- Needed: a trim piece that hides the joint where a monitor's column enters its domed base. 100,000 a year.
- Column outline: 80 mm wide (80.4 at mid-depth) and 54 deep. The front is an arc 15 deep, the back an arc 18 deep, with 5 mm corners. All offsets below are from this outline, all heights from the desk.
- The column's covers end at 33 mm; their walls are 2.2 mm thick and need a full seat.
- The base has a pocket with its floor at 17.5 mm. Its wall stands 2 mm outside the outline and opens upward by 1 degree. The floor reaches in to 3 mm inside the outline.
- The column's metal foot passes through, 3.4 mm inside the outline at 13 mm, tapering to 3.9 at 33 mm.
- It carries no load beyond knocks and cleaning, and is clamped when the column is screwed down.

Base and column already shut this piece in, so it needs no fastening of its own. It is a moulded ABS shell, 15.5 mm high, that exactly fills the space from the pocket's floor to the column's covers.

Its outside stands 1.75 mm beyond the column at the bottom, which leaves 0.25 mm to the pocket's wall, and draws in by 1 degree toward the top. The step of about 1.5 mm there hides small errors between column and collar. A 0.6 mm radius softens the upper edge.

The wall is 2.2 mm thick. At the top it turns inward as a lid of the same thickness, which ends 3 mm inside the column's outline. The covers' 2.2 mm walls therefore rest on it fully, and the metal foot still passes with about 0.9 mm to spare.

The open underside lets the core draw straight out, with the mould parted at the lower edge.

The model, in CadQuery:

```python
"""Collar."""

from math import radians, tan
import cadquery as cq

COVER_T = 2.2
COLUMN_W = 80
FRONT_BOW = 15
COLUMN_D = 54
REAR_BOW = 18
COLUMN_R = 5
COLUMN_SEAM = 25
COLLAR_TOP, COLLAR_OUT = 33, 1.5
POCKET_Z = 17.5  # the collar's seat in the base


def column_section(grow=0):
    """The column from above, x across and y rearward: two bows and two drafted sides."""
    outline = (
        cq.Workplane("XY")
        .moveTo(COLUMN_W / 2, FRONT_BOW)
        .lineTo(COLUMN_W / 2 + 0.2, COLUMN_SEAM)
        .lineTo(COLUMN_W / 2, COLUMN_D - REAR_BOW)
        .threePointArc((0, COLUMN_D), (-COLUMN_W / 2, COLUMN_D - REAR_BOW))
        .lineTo(-COLUMN_W / 2 - 0.2, COLUMN_SEAM)
        .lineTo(-COLUMN_W / 2, FRONT_BOW)
        .threePointArc((0, 0), (COLUMN_W / 2, FRONT_BOW))
        .close()
    )
    corners = outline.vertices("<Y or >Y").vals()
    section = outline.val().fillet2D(COLUMN_R, corners)
    if grow:
        section = section.offset2D(grow, "intersection")[0]
    return section


def column_prism(grow, z0, z1, draft=0):
    sections = [
        column_section(grow - abs(z - z0) * tan(radians(draft))).moved(cq.Location((0, 0, z)))
        for z in (z0, z1)
    ]
    return cq.Workplane(obj=cq.Solid.makeLoft(sections, True))


collar = (
    column_prism(COLLAR_OUT + 0.25, POCKET_Z, COLLAR_TOP, 1)
    .faces(">Z")
    .edges()
    .fillet(0.6)
    .cut(column_prism(COLLAR_OUT + 0.25 - COVER_T, POCKET_Z, COLLAR_TOP - COVER_T, 1))
    .cut(column_prism(-3, COLLAR_TOP - COVER_T, COLLAR_TOP))
)

result = collar
```
